- A dark edging strip round the top plate of a robot's base. It fills the step between plate and body covers.
- Datum: robot's centre on the floor; x to the side, z up. This piece lies at +x, −y.
- Visible outline, shared with the covers: x = 390 from y = 0 to −299, then outward at 47° to the x axis as far as x = 470, y = −385, then straight on. The corners are blended with 45 and 70 radii.
- Neighbouring strips begin at y = 0 and y = −470, with 1 mm seams.
- Top plate: z = 308 to 320, its edge 8.5 inside the outline, with M5 threads at (366, −114) and (451, −420).
- Painted covers end at z = 298. At the second thread a cover's screw passes up through the strip; at the first, a cover lies close beneath.
- No load but knocks. 600 a year.

The strip follows a curved outline and has a step in section, but carries nothing. At 600 a year I mill it from ABS plate, which takes knocks and is dark throughout, so scratches show little and no mould is needed.

Its foot is 34 wide and reaches under the top plate, up to z = 308. Only the outer 8 mm continues to z = 320, flush with the plate and 0.5 mm from its edge, so it shields that edge. The underside is at 298.1, which leaves room for the covers' paint.

At (451, −420) a plain 5.5 hole lets the cover's screw clamp the strip as well. At (366, −114) the strip has its own screw from below, countersunk because a cover lies right under it. Both ends stop 0.5 mm short of the seam's middle.

The part in build123d (millimetres):

```python
"""Side rim mirrored."""

import math
from functools import cache
from build123d import *

SLOT_HIGH = 200
RIM_Z = 298
BASE_TOP = 320
EAR_X, EAR_Y, EAR_R, BLEND_R = 470, 599, 78, 70
WAIST_X, FLARE_Y, FLARE_ANGLE = 390, 319, 47
END_Y, RAMP_X, RAMP_ANGLE = 563, 258, 33
SEAM = 1
PAINT_ROOM = 0.1
UPPER_ROWS = [(SLOT_HIGH, 0, 1, 0), (208, 0, 1, 0), (250, 0, 8, 8), (290, 0, 20, 19), (RIM_Z, 0, 20, 19)]
RIM_W, RIM_LAND, RIM_SEAM_Y = 34, 8, 470
CORNER_SCREWS = [(400, 579), (451, 485), (451, 420)]  # from below, into the top plate
END_SCREW, SIDE_SCREW = (110, 526), (366, 114)
TOP_T = 12
CHASSIS_TOP = BASE_TOP - TOP_T
CLEAR = {3: 3.4, 4: 4.5, 5: 5.5, 6: 6.6, 8: 9}
SUNK_HEAD = {3: 6.72, 4: 8.96, 5: 11.2, 6: 13.44, 8: 17.92}
UP = (0, 0, 1)
DOWN = (0, 0, -1)
CUT, KEEP = Mode.SUBTRACT, Mode.INTERSECT


def at(x, y, z, way=UP):
    """A place whose z axis points that way."""
    return Plane((x, y, z), x_dir=(0, way[0], 0) if abs(way[0]) == 1 else (1, 0, 0), z_dir=way).location


def level(points, z, way=UP):
    return [at(x, y, z, way) for x, y in points]


def outline(*corners):
    """A polygon; a third number rounds that corner."""
    with BuildSketch() as sketch:
        Polygon(*[c[:2] for c in corners], align=None)
        for x, y, radius in (c for c in corners if len(c) > 2):
            fillet(sketch.vertices().sort_by_distance((x, y, 0))[0], radius)
    return sketch.sketch


def prism(sketch, plane, start, end, mode=Mode.ADD):
    extrude(plane.offset(start) * sketch, amount=end - start, dir=plane.z_dir, mode=mode)


def block(x, y, z, mode=Mode.ADD):
    with Locations((min(x), min(y), min(z))):
        Box(abs(x[1] - x[0]), abs(y[1] - y[0]), abs(z[1] - z[0]), align=Align.MIN, mode=mode)


def drilled(places, d, depth):
    with Locations(*places):
        Cylinder(d / 2, depth, align=(Align.CENTER, Align.CENTER, Align.MAX), mode=CUT)


def countersunk(places, d, depth):
    drilled(places, CLEAR[d], depth)
    with Locations(*places):
        Cone(CLEAR[d] / 2, SUNK_HEAD[d] / 2, (SUNK_HEAD[d] - CLEAR[d]) / 2, align=(Align.CENTER, Align.CENTER, Align.MAX), mode=CUT)


def plan(row, inset=0):
    """A quarter of the base seen from above, at one row of a cover."""
    step, shift, lean, blend = (*row, BLEND_R)[1:5]
    flare, ramp = math.radians(FLARE_ANGLE), math.radians(RAMP_ANGLE)
    flare_y = lambda x: FLARE_Y - shift + inset / math.cos(flare) + (x - WAIST_X) * math.tan(flare)
    ramp_x = lambda y: RAMP_X + inset / math.sin(ramp) + (y - END_Y) / math.tan(ramp)
    waist, end, x, y = WAIST_X - inset, END_Y - lean - inset, EAR_X - step - inset, EAR_Y - step - inset
    return outline((0, 0), (waist, 0), (waist, flare_y(waist), 45 + inset), (x, flare_y(x), blend - inset), (x, y, EAR_R - step - inset),
                   (ramp_x(y), y, blend - inset), (ramp_x(end), end, 60 + inset), (0, end))


def other_hand(part, plane=Plane.XZ):
    with BuildPart() as piece:
        add(part)
        mirror(about=plane, mode=Mode.REPLACE)
    return piece.part


def rim(y):
    """The dark edge of the top plate between two seams, rebated for the plate."""
    with BuildPart() as strip:
        prism(plan(UPPER_ROWS[-1]), Plane.XY, RIM_Z, BASE_TOP)
        prism(plan(UPPER_ROWS[-1], RIM_W), Plane.XY, RIM_Z, BASE_TOP, CUT)
        prism(plan(UPPER_ROWS[-1], RIM_LAND), Plane.XY, CHASSIS_TOP, BASE_TOP, CUT)
        block((SEAM / 2, EAR_X + 1), y, (RIM_Z + PAINT_ROOM, BASE_TOP), KEEP)
        drilled(level([*CORNER_SCREWS, END_SCREW], CHASSIS_TOP), CLEAR[5], CHASSIS_TOP - RIM_Z)
        countersunk(level([SIDE_SCREW], RIM_Z + PAINT_ROOM, DOWN), 5, CHASSIS_TOP - RIM_Z)
    return strip.part


@cache
def make_side_rim():
    return rim((SEAM / 2, RIM_SEAM_Y - SEAM / 2))


@cache
def make_side_rim_mirrored():
    return other_hand(make_side_rim())


result = make_side_rim_mirrored()
```
